Toughened panes, 3 mm thick, sit in the steel frames of a display cabinet. Their upright edges need something soft between glass and steel.

- Two pane heights, 848 mm (doors) and 887 mm (sides), should share one piece. On the taller panes the lowest 40 mm is hidden in a rail and may stay bare.
- Space for glass and lining together: 6.0 mm thick at the sides, 5.5 mm at the doors.
- Space behind the pane's edge: 3.0 to 3.3 mm; in the doors only near the corners, as the frame is open behind the edge between them. The pane should be centred in it without rattling.
- Seen from outside, the frames hide at least 6.1 mm of the glass from its edge; nothing soft should show beyond that.
- It is pushed on by hand and must stay on while the pane is lowered into its frame.
- Indoors, wiped with a damp cloth. 24,000 a year.

A constant section in a soft material points to an extrusion cut to length, here in TPE. The length is 848 mm: the full door pane, and all but the lowest 39 mm of a side pane.

The section is a U, 6 mm thick, with a 2.7 mm slot. The 3 mm glass spreads it by 0.3 mm, so it grips while the pane is handled. That makes 6.3 mm, which the side frames press back by 0.3 and the door frames by 0.8. The glass is therefore held without play in both.

The arms reach 6 mm onto the glass and stay hidden behind the frame while the pane is centred. The back is 1.5 mm thick and carries two fins, each 0.5 mm thick and 2 long. Together they reach 3.5 mm behind the edge, so in a space of 3.0 to 3.3 mm the fins bend by 0.5 to 0.2 mm and centre the pane, which a solid back could not do. Fins 1.5 mm long would fall 0.3 mm short on each side in a space of 3.3 mm: the pane could sit 0.3 mm off centre and show 0.2 mm of an arm, though the pressed arms would keep it from rattling. The outer corners are rounded by 1 mm to slide in.

The part in FreeCAD (millimetres):

```python
"""Upright liner."""

import FreeCAD as App
import Part
from FreeCAD import Vector

GLASS, LINER_WALL, LINER_H, LINER_R = 3, 1.5, 7.5, 1
FIN_H, FIN_T, FIN_PITCH = 2, 0.5, 2  # fins on a liner's back bend against the frame, and so centre the pane
LINER_W = GLASS + 2 * LINER_WALL
SQUEEZE = 0.3  # by which the glass spreads a liner, and a side frame presses it back
DOOR_PANE = (335, 848)
UPRIGHT_LINER_L = DOOR_PANE[1]
length = UPRIGHT_LINER_L

channel = Part.makeBox(LINER_H, LINER_W, length, Vector(-LINER_WALL, -LINER_W / 2, -length / 2))
back_edges = [
    e for e in channel.Edges
    if e.BoundBox.ZLength > length / 2 and e.BoundBox.XMax < -LINER_WALL / 2
]
channel = channel.makeFillet(LINER_R, back_edges)

fins = [
    Part.makeBox(FIN_H, FIN_T, length, Vector(-LINER_WALL - FIN_H, y - FIN_T / 2, -length / 2))
    for y in (-FIN_PITCH / 2, FIN_PITCH / 2)
]

slot_w = GLASS - SQUEEZE
slot = Part.makeBox(LINER_H, slot_w, length, Vector(0, -slot_w / 2, -length / 2))

result = channel.multiFuse(fins).cut(slot).removeSplitter()
Part.show(result)
```
